A forked light sensor marks the end of a carriage's travel and needs a stand. Lengths are measured along the track from the sensor's beam, heights from the floor it stands on.
- Sensor: its underside must sit 15 mm high. The body reaches 4 mm either side of the beam. A tab behind it, 10 mm wide, has two 3.2 mm holes at 9 and 17 mm.
- Floor: two M3 threads at 38 and 47 mm, on the same side as the tab.
- The stand lies in a lane 14 mm wide. The beam's middle plane is 6 mm from the lane's inner edge and 8 mm from its outer wall.
- A 1 mm vane passes through the middle of the sensor's 5 mm slot, 2 mm above its bottom.
- A fitter must be able to change the sensor from above with one driver, with no loose nut to hold.
- 600 a year.

The floor threads lie behind the sensor, so a Z of sheet steel joins the two levels and leaves every screw open to a driver from above. It is laser cut from 2 mm DC01, bent twice and zinc plated.

The width is 11 mm: the 10 mm tab is fully supported, with 0.5 mm left to the lane's inner edge. The upper leg ends 4 mm past the beam, flush with the sensor's body. Two 4.2 mm holes take M3 clinch nuts, pressed in from below, so a failed sensor comes off with two screws and nothing drops.

The upper leg overhangs its riser by 32 mm. A 10 N knock at the tip bends it 10 × 32³/(3 × 210,000 × 7.3) = 0.07 mm, and the riser and foot add up to 0.15 mm. The vane has 2 mm below it and on each side.

The part in CadQuery (millimetres):

```python
"""Switch bracket. A Z that stands on z = 0, with the switch's beam above x = 0."""

import cadquery as cq

CLEARANCE = {3: 3.4, 4: 4.5, 5: 5.5, 6: 6.6}
CLINCH_HOLE = 4.2  # for M3 self-clinching nuts
SWITCH_HOLES = [-17, -9]
BRACKET_WIDTH, BRACKET_THICK, BRACKET_RADIUS, BRACKET_RISE = 11, 2, 2, 15
BRACKET_HEEL, BRACKET_RISER, BRACKET_TOE, BRACKET_HOLES = -52, -28, 4, [-47, -38]


def corner(x, z):
    return cq.selectors.NearestToPointSelector((x, 0, z))


left, right = BRACKET_RISER - BRACKET_THICK / 2, BRACKET_RISER + BRACKET_THICK / 2
bracket = (
    cq.Workplane("XZ")
    .polyline(
        [
            (BRACKET_HEEL, 0),
            (right, 0),
            (right, BRACKET_RISE - BRACKET_THICK),
            (BRACKET_TOE, BRACKET_RISE - BRACKET_THICK),
            (BRACKET_TOE, BRACKET_RISE),
            (left, BRACKET_RISE),
            (left, BRACKET_THICK),
            (BRACKET_HEEL, BRACKET_THICK),
        ]
    )
    .close()
    .extrude(BRACKET_WIDTH / 2, both=True)
    .edges(corner(right, 0) + corner(left, BRACKET_RISE))
    .fillet(BRACKET_RADIUS + BRACKET_THICK)
    .edges(corner(left, BRACKET_THICK) + corner(right, BRACKET_RISE - BRACKET_THICK))
    .fillet(BRACKET_RADIUS)
    .copyWorkplane(cq.Workplane("XY", origin=(0, 0, BRACKET_THICK)))
    .pushPoints([(x, 0) for x in BRACKET_HOLES])
    .hole(CLEARANCE[3], BRACKET_THICK)
    .copyWorkplane(cq.Workplane("XY", origin=(0, 0, BRACKET_RISE)))
    .pushPoints([(x, 0) for x in SWITCH_HOLES])
    .hole(CLINCH_HOLE, BRACKET_THICK)
)

result = bracket
```
